We need 1,000 wrist bodies a year for a palletizing arm; each hangs on the forearm's end and carries the rotating tool drive. Measure from the wrist pivot, with x forward, y left of the robot's centre plane and z up. The forearm's end fills y −25 to 115 at a radius of 74; pivot stubs of 65 mm enter from both sides, with flanges seated at y −112 and 202. The tool drive's reducer, 224 mm across with a 178 mm spigot, hangs from z −65 at x 253, y 0. Above it turns a 172 mm gear up to z −18. Its motor, 130 mm square, stands 118 mm to the right of that axis and 21 mm behind it, at z 15. A 60 mm cable tube, which turns with the tool, rises on the reducer's axis to z 25 and needs a seal in the body's roof. A levelling rod's 40 mm pin, loaded with 10 kN, sits at x 499, z 276, entering from y 162; the rod's middle, where it pulls, is at y 200. The tool weighs 185 kg and turns with up to 1,200 N m. Every kilogram here loads the arm.

Weight at the arm's end decides the material: A356 aluminium, sand-cast with cores, because fork, gear room and horn would be many pieces otherwise.

Two ears, 83 mm thick, stand 4 mm clear of the forearm on each side and give the pivot stubs a long seat. The body ahead of them is 68 mm deep. From below it is bored to 178 mm, 53 mm deep, so one seat centres the reducer and houses the gear, with a 15 mm roof above. The motor's seat is bored from the top. Both J4 seats are finish-bored, since they set the gears' distance.

The rod's pin sits in a horn on two legs, one from the front of the body and one from the left ear. They form a triangle, so in the side view the 10 kN pulls and pushes along them. But the rod pulls at y 200, 60 mm to the left of the ear's leg, and so also bends the horn sideways with 600 N m. If the ear's leg, 38 mm wide and 35 mm high at its root, took that alone, it would see 71 MPa. In the T6 temper A356 yields only at 165 MPa, but the rod's load comes back with every stroke, and a sand casting endures only about 60 MPa of that. So the front leg must carry the bending, and it does: where the two legs join it is still 79 mm wide and 30 mm thick, and it is half as long as the ear's leg, which makes it over ten times as stiff sideways. Its middle lies 81 mm from the rod's there, so even alone it bears 810 N m with 26 MPa, and the pull and push add under 10 MPa. The pin is pressed 40 mm deep and drawn by an M16 screw.

The part in build123d (millimetres):

```python
"""Wrist housing."""

import math
from functools import cache
from typing import NamedTuple
from build123d import *

FRONT_L, FRONT_ANGLE = 570, 29  # from the wrist pivot to the rod's pin in the horn
WRIST_X = 253
ARM_Y = 45  # middle of the forearm's end
DRAFT = 1.5
STOCK = 3  # on cast faces that are machined
LEAD_IN = 0.7
PITCH = {3: 0.5, 4: 0.7, 5: 0.8, 6: 1, 8: 1.25, 10: 1.5, 12: 1.75, 16: 2, 20: 2.5}
CLEAR = {3: 3.4, 4: 4.5, 5: 5.5, 6: 6.6, 8: 9, 10: 11, 12: 13.5, 16: 17.5, 20: 22}
FIXTURE_D = 6.5  # holes that hold a piece on the machine's table
UP = (0, 0, 1)
DOWN = (0, 0, -1)
LEFT = (0, 1, 0)
RIGHT = (0, -1, 0)
AHEAD = (1, 0, 0)


def polar(radius, angle, centre=(0, 0)):
    return centre[0] + radius * math.cos(math.radians(angle)), centre[1] + radius * math.sin(math.radians(angle))


def circle_of(radius, count, start=0.0, centre=(0, 0)):
    return [polar(radius, start + 360 * k / count, centre) for k in range(count)]


def side(point, y):
    """A point of the side view, at y."""
    return point[0], y, point[1]


ORIGIN = (0, 0)
FRONT_EYE = polar(FRONT_L, FRONT_ANGLE)


class Cut(NamedTuple):
    """at: the middle of the mouth; way: out of the metal."""

    kind: str  # face, bore, seat (a bore that fits), pass (of an end mill's side, along y), hole, ream, tap
    at: tuple
    way: tuple
    d: float
    depth: float  # of a face: how much may stand above it
    inner: float = 0  # spigot that a face leaves standing
    drilled: float = 0
    pitch: float = 0
    travel: float = 0

    def place(self, sunk=0.0):
        return Plane(self.at, z_dir=self.way).offset(-sunk).location


def face(at, way, d, height=STOCK + 0.5, inner=0):
    return Cut("face", at, way, d, height, inner)


def bore(at, way, d, depth):
    return Cut("bore", at, way, d, depth)


def seat(at, way, d, depth):
    return Cut("seat", at, way, d, depth)


def hole(at, way, d, depth):
    return Cut("hole", at, way, d, depth)


def reamed(at, way, d, depth):
    return Cut("ream", at, way, d, depth)


def tap(at, way, d, depth, drilled=0, pitch=0):
    pitch = pitch or PITCH[d]
    return Cut("tap", at, way, d, depth, 0, drilled or depth + math.ceil(3 * pitch), pitch)


def zero_hole(at, way):
    """One on each side of an axis: a mastering gauge's two pins enter both only at the axis's zero"""
    return reamed(at, way, 6, 10)


def revolved(points):
    """A half section of (radius, z), turned about z."""
    with BuildPart() as body:
        with BuildSketch(Plane.XZ):
            Polygon(*points, align=None)
        revolve(axis=Axis.Z)
    return body.part


def cutter(cut):
    r, deep = cut.d / 2, -cut.depth
    if cut.kind == "pass":
        with BuildPart() as swept:
            with BuildSketch(Plane(cut.at, x_dir=LEFT, z_dir=cut.way)):
                SlotCenterToCenter(cut.travel, cut.d)
            extrude(amount=deep)
        return swept.part
    if cut.kind == "face":
        points = [(cut.inner / 2, 0), (r, 0), (r, cut.depth), (cut.inner / 2, cut.depth)]
    elif cut.kind == "bore":
        points = [(0, deep), (r, deep), (r, 1), (0, 1)]
    elif cut.kind == "seat":
        points = [(0, deep), (r, deep), (r, -LEAD_IN), (r + LEAD_IN, 0), (0, 0)]
    elif cut.kind == "tap":
        core = (cut.d - cut.pitch) / 2
        points = [(0, -cut.drilled - 0.6 * core), (core, -cut.drilled), (core, deep), (r, deep), (r, 1), (0, 1)]
    else:
        points = [(0, deep - 0.6 * r), (r, deep), (r, 1), (0, 1)]
    return cut.place() * revolved(points)


def outline(*corners):
    """A sketch through corners of (x, y, radius), drawn anticlockwise."""
    if sum(a[0] * b[1] - b[0] * a[1] for a, b in zip(corners, corners[1:] + corners[:1])) < 0:
        corners = corners[::-1]
    with BuildSketch() as sketch:
        with BuildLine():
            FilletPolyline(*[c[:2] for c in corners], radius=[c[2] for c in corners], close=True)
        make_face()
    return sketch.sketch


def disc(centre, radius):
    with BuildSketch() as sketch:
        with Locations(centre):
            Circle(radius)
    return sketch.sketch


def pad(centre, length, width, radius, angle=0):
    with BuildSketch() as sketch:
        with Locations(centre):
            RectangleRounded(length, width, radius, rotation=angle)
    return sketch.sketch


def drafted(sketch, height, edge, draft):
    with BuildPart() as body:
        extrude(sketch, amount=height, taper=draft)
        if edge:
            fillet(body.faces().sort_by(Axis.Z)[-1].edges(), edge)
    return body.part


def block(sketch, z0, z1, parting=None, edge=5, draft=DRAFT):
    """A sketch of the plan from z0 to z1, drafted both ways from the parting, with rounded edges."""
    parting = z0 if parting is None else min(max(parting, z0), z1)
    with BuildPart() as body:
        with Locations((0, 0, parting)):
            if z1 > parting:
                add(drafted(sketch, z1 - parting, edge, draft))
            if z0 < parting:
                add(drafted(sketch, parting - z0, edge, draft).mirror(Plane.XY))
    return body.part


def slab(sketch, y0, y1, parting=None, edge=5, draft=DRAFT):
    """The same for a sketch of the side view, from y0 to y1."""
    parting = (y0 + y1) / 2 if parting is None else parting
    return Plane.XZ.location * block(sketch, -y1, -y0, -parting, edge, draft)


def section(row, parting):
    x, z0, z1, y0, y1, radius = row
    right, left = (abs(y - parting) * math.tan(math.radians(DRAFT + 0.3)) for y in (y0, y1))
    corners = [(y0, z0 + right), (parting, z0), (y1, z0 + left), (y1, z1 - left), (parting, z1), (y0, z1 - right)]
    with BuildSketch(Plane.YZ.offset(x)) as sketch:
        Polygon(*corners, align=None)
        fillet([v for v in sketch.vertices() if abs(v.X - parting) > 1], radius)
    return sketch.sketch.face().outer_wire()


def faired(rows):
    """Four rows for each span, on curves that pass through the given rows and never overshoot them."""
    rates = [[(v - u) / (b[0] - a[0]) for u, v in zip(a, b)] for a, b in zip(rows, rows[1:])]
    means = [[2 * p * q / (p + q) if p * q > 0 else 0 for p, q in zip(a, b)] for a, b in zip(rates, rates[1:])]
    slopes = [rates[0], *means, rates[-1]]

    def row(k, t):
        h = rows[k + 1][0] - rows[k][0]
        weights = (1 + 2 * t) * (1 - t) ** 2, t * t * (3 - 2 * t), t * (1 - t) ** 2 * h, t * t * (t - 1) * h
        return [sum(w * v for w, v in zip(weights, column)) for column in zip(rows[k], rows[k + 1], slopes[k], slopes[k + 1])]

    return [[row(k, i / 3) for i in range(4)] for k in range(len(rows) - 1)]


def beam(rows, parting=None, ruled=False):
    """A loft along x through rows of (x, z0, z1, y0, y1, corner radius)."""
    spans = [rows] if ruled else faired(rows)
    lofts = [Solid.make_loft([section(r, (r[3] + r[4]) / 2 if parting is None else parting) for r in span], ruled) for span in spans]
    faces = [body.faces().sort_by(Axis.X) for body in lofts]
    return Solid(Shell([faces[0][0], *[f for sides in faces for f in sides[1:-1]], faces[-1][-1]]))


def window(centre, length, width, radius, z0, z1):
    """An opening along z; its ends lean in from the middle, so that its core print draws sideways."""
    x, y = centre
    lean = width / 2 * math.tan(math.radians(2 * DRAFT))
    half = [(length / 2 - lean, -width / 2), (length / 2, 0), (length / 2 - lean, width / 2)]
    with BuildPart() as opening:
        with BuildSketch(Plane.XY.offset(z0)) as sketch:
            Polygon(*[(x + s * u, y + s * v) for s in (1, -1) for u, v in half], align=None)
            fillet([v for v in sketch.vertices() if abs(v.Y - y) > 1], radius)
        extrude(amount=z1 - z0)
    return opening.part


def cored(skin, rooms):
    with BuildPart() as casting:
        add(skin)
        add(rooms, mode=Mode.SUBTRACT)
    return casting.part


class Bearing(NamedTuple):
    name: str
    bore: float
    od: float
    width: float
    cone: float
    cup: float
    land: float  # shoulder that the lip seal runs on
    seal: float
    grip: float  # of the housing on the cup; the cup's back lies on a shoulder, and the other bearing holds it there
    grams: int


class Motor(NamedTuple):
    square: float
    flange: float
    length: float
    spigot: float
    bolt_circle: float
    bolt: int
    shaft: float
    shaft_end: float
    key: tuple
    draw_bolt: int
    socket: int  # thread of the power plug


PIVOT_BEARING = Bearing("32008", 40, 68, 19, 19, 14.5, 50, 8, 0.04, 270)
WRIST_BEARING = Bearing("30210", 50, 90, 21.75, 20, 17, 65, 10, 0.05, 540)
GAP = 3  # between the machined faces of a pivot
GLAND_H = 2.3
WRIST_MOTOR = Motor(130, 12, 135, 110, 145, 8, 24, 50, (8, 7, 25), 10, 23)
SPIGOT_H = 5
SPIGOT_SEAT = SPIGOT_H + GLAND_H  # an O-ring lies under the spigot
J4_MODULE = 2
J4_PINION_Z = 36
J4_GEAR_Z = 84
J4_MOTOR_ANGLE = 260
J4_AXIS = (WRIST_X, 0)
J4_MOTOR = polar(J4_MODULE * (J4_PINION_Z + J4_GEAR_Z) / 2, J4_MOTOR_ANGLE, J4_AXIS)
J4_CASE_D = 224
J4_PILOT_D = 178
J4_TUBE_D = 60
J4_CASE_BOLTS = circle_of(100, 8, J4_MOTOR_ANGLE + 22.5)
FRONT_ROD_Y = 165
PIN_ENTRY = 40
PIN_SCREW_SEAT = 50
PIN_GRIP = 0.03
PIN_WASHER_D = 40
CLIP_LINER, CLIP_REACH = 3, 10  # a P-clip: from the bundle to its face, and to its screw
BRANCH_D = 17


def motor_seat(motor, centre, z):
    at = (*centre, z)
    screws = [tap((*p, z), UP, motor.bolt, 15, 18) for p in circle_of(motor.bolt_circle / 2, 4, 45, centre)]
    return [seat(at, UP, motor.spigot, SPIGOT_SEAT), *screws]


def pin_boss(centre, y_rod, y_far, boss_d):
    """Where a rod's pin is pressed in, and drawn against the floor by a screw from the far side."""
    near, far = (LEFT, RIGHT) if y_rod > y_far else (RIGHT, LEFT)
    width = abs(y_rod - y_far)
    return [face(side(centre, y_rod), near, boss_d + 2), seat(side(centre, y_rod), near, PIVOT_BEARING.bore - PIN_GRIP, PIN_ENTRY),
            bore(side(centre, y_far), far, PIN_WASHER_D + 2, width - PIN_SCREW_SEAT), hole(side(centre, y_rod), near, CLEAR[16], PIN_SCREW_SEAT + 2)]


def pin_boss_cores(centre, y_rod, y_far):
    way = math.copysign(1, y_rod - y_far)
    return [(centre, PIVOT_BEARING.bore - 2 * STOCK, *sorted((y_rod + way * STOCK, y_rod - way * (PIN_ENTRY - STOCK)))),
            (centre, PIN_WASHER_D + 2 - 2 * STOCK, *sorted((y_far, y_rod - way * (PIN_SCREW_SEAT + STOCK))))]


def through(centre, d, y0, y1):
    """A cored hole along y."""
    return slab(disc(centre, d / 2), y0, y1, y0, edge=0, draft=0)


def bored(holes):
    """Cored holes of (centre, diameter, from y, to y)."""
    return [through(centre, d, y0 - 1, y1 + 1) for centre, d, y0, y1 in holes]


class Clip(NamedTuple):
    """A P-clip: the spot on the face under the bundle, the way that the bundle runs, and the face's normal."""

    on: tuple
    along: tuple
    way: tuple
    d: float = BRANCH_D

    def place(self):
        return Plane(self.on, x_dir=Vector(self.along).cross(Vector(self.way)), z_dir=self.way).location

    def screw(self):
        return self.place() * Pos(self.d / 2 + CLIP_REACH, 0, 0)

    def middle(self):
        return self.place() * Pos(0, 0, self.d / 2 + CLIP_LINER)

    def tapped(self):
        return tap(tuple(self.screw().position), self.way, 6, 12)


def ear_cuts(centre, ys, bearing, radius, bolt_r, depth):
    """Both ears of a fork, each with a trunnion's seat and bolts."""
    cuts = []
    for y, way in zip(ys, (RIGHT, LEFT)):
        cuts += [face(side(centre, y), way, 2 * radius + 6), seat(side(centre, y), way, bearing.land, depth)]
        cuts += [tap(side(p, y), way, 10, 25) for p in circle_of(bolt_r, 6, 0, centre)]
    return cuts


NOSE_Y = (-25, 115)
WRIST_EARS_Y, WRIST_EAR_R, WRIST_BOLT_R = (-112, 202), 70, 51
WRIST_FLOOR, WRIST_DECK, J4_MOTOR_Z, J4_PINION_ROOM = -65, 3, 15, 80
HORN_Y = (98, FRONT_ROD_Y - GAP)
WRIST_PLAN = [(10, -106, 6), (150, -106, 20), (170, -186, 16), (300, -186, 16), (305, -118, 20), (385, -50, 70), (385, 164, 24),
              (130, 196, 60), (10, 196, 6)]
HORN_LEG = [(0, -17, 17, -20, 158, 8), (130, -16, 16, 30, 158, 8), (315, -15, 15, 112, 158, 8)]
WRIST_CLIP = Clip((135, ARM_Y, WRIST_DECK), AHEAD, UP)
AT_HORN_LEG = Pos(358, 0, -30) * Rot(0, -59, 0)
WRIST_GREASE = tap((*polar(70, 190, J4_AXIS), WRIST_DECK), UP, 10, 11, 18, 1)  # the outlet, above the gears
WRIST_BRACKET_SCREWS = [(218, 78), (302, 78)]
WRIST_FOOT, WRIST_SPOT = (371, 55), (92, -80, WRIST_DECK - 1)  # it stands on the foot and both ears to be milled


@cache
def wrist_housing_skin():
    with BuildPart() as wrist:
        add(block(outline(*WRIST_PLAN), WRIST_FLOOR + 2, WRIST_DECK, -30, edge=4))
        add(block(disc(J4_AXIS, J4_CASE_D / 2 + 3), WRIST_FLOOR - STOCK, WRIST_FLOOR + 10, 0, edge=0))
        add(block(pad(J4_MOTOR, 130, 130, 12), -10, J4_MOTOR_Z + STOCK, edge=0))
        add(slab(disc(ORIGIN, WRIST_EAR_R), WRIST_EARS_Y[0] - STOCK, WRIST_EARS_Y[1] + STOCK, edge=0, draft=0))
        add(block(disc(WRIST_FOOT, 8), -WRIST_EAR_R, WRIST_FLOOR + 6, 0, edge=0))
        add(slab(disc(FRONT_EYE, 58), HORN_Y[0], HORN_Y[1] + STOCK))
        add(slab(outline((20, 8, 5), (400, 226, 25), (470, 185, 8), (520, 270, 5), (472, 322, 5), (10, 42, 5)), 121, 159, edge=4))  # stay
        add(AT_HORN_LEG * beam(HORN_LEG, ruled=True))
    return wrist.part


def wrist_housing_rooms():
    with BuildPart() as tray:
        add(block(outline((108, -88, 8), (150, -88, 8), (138, 0, 60), (165, 85, 30), (200, 108, 8), (108, 108, 8)), -48, 20, 20))
        add(block(pad((WRIST_CLIP.on[0] + 15, ARM_Y - 8), 60, 56, 6), -60, 30, edge=0), mode=Mode.SUBTRACT)
    return [
        slab(pad((0, 20), 186, 260, 12), NOSE_Y[0] - 4, NOSE_Y[1] + 4, draft=0),  # the fork
        tray.part,
        AT_HORN_LEG * window((125, 92), 100, 52, 20, -25, 25),
        block(disc(J4_AXIS, J4_PILOT_D / 2 - STOCK), -80, -15, edge=0, draft=0),
        block(disc(J4_AXIS, J4_TUBE_D / 2 + 4), -30, 30, edge=0, draft=0),
        block(disc(J4_MOTOR, J4_PINION_ROOM / 2 - STOCK), -56, 30, edge=0, draft=0),
        block(disc(J4_MOTOR, 50), -32, 30, 30, edge=6, draft=0),
        block(outline((112, 125, 8), (320, 112, 20), (366, 70, 8), (366, 148, 10), (112, 178, 8)), -80, -16),
    ]


WRIST_CORED = [(ORIGIN, WRIST_BEARING.land - 2 * STOCK, WRIST_EARS_Y[0] - STOCK, WRIST_EARS_Y[1] + STOCK), *pin_boss_cores(FRONT_EYE, *HORN_Y[::-1])]
WRIST_CUTS = [
    face((*J4_AXIS, WRIST_FLOOR), DOWN, J4_CASE_D + 8),
    seat((*J4_AXIS, WRIST_FLOOR), DOWN, J4_PILOT_D, 53),
    *[tap((WRIST_X + x, y, WRIST_FLOOR), DOWN, 10, 21) for x, y in J4_CASE_BOLTS],
    face((*J4_MOTOR, J4_MOTOR_Z), UP, 176),
    face(WRIST_SPOT, UP, 24),
    *motor_seat(WRIST_MOTOR, J4_MOTOR, J4_MOTOR_Z),
    bore((*J4_MOTOR, -32), UP, J4_PINION_ROOM, 9),
    seat((*J4_AXIS, WRIST_DECK), UP, 80, 9),
    *ear_cuts(ORIGIN, WRIST_EARS_Y, WRIST_BEARING, WRIST_EAR_R, WRIST_BOLT_R, 85),
    *pin_boss(FRONT_EYE, *HORN_Y[::-1], 116),
    WRIST_CLIP.tapped(),
    WRIST_GREASE,
    *[tap(side(p, HORN_Y[0]), RIGHT, 6, 12) for p in circle_of(40, 8, 22.5, FRONT_EYE)],
    zero_hole((384.6, 0, -46), AHEAD),
    *[tap((*p, WRIST_DECK), UP, 6, 9, 10.5) for p in WRIST_BRACKET_SCREWS],
    *[hole((*p, WRIST_DECK), UP, FIXTURE_D, 70) for p in ((122, -70), (122, -30), (122, 92), (170, 98), (290, 166))],
    *[hole(side(p, 159), LEFT, FIXTURE_D, 41) for p in ((170, 116), (390, 246))],
]


def sunk(places, depth, turn=Location()):
    return [at * Pos(0, 0, -depth) * turn for at in places]


blank = cored(wrist_housing_skin(), wrist_housing_rooms() + bored(WRIST_CORED))
cuts = WRIST_CUTS

with BuildPart() as piece:
    add(blank)
    for kinds in (("face",), ("seat",), ("bore", "pass"), ("hole", "ream", "tap")):
        if tools := [cutter(cut) for cut in cuts if cut.kind in kinds]:
            add(tools, mode=Mode.SUBTRACT)

result = piece.part
```
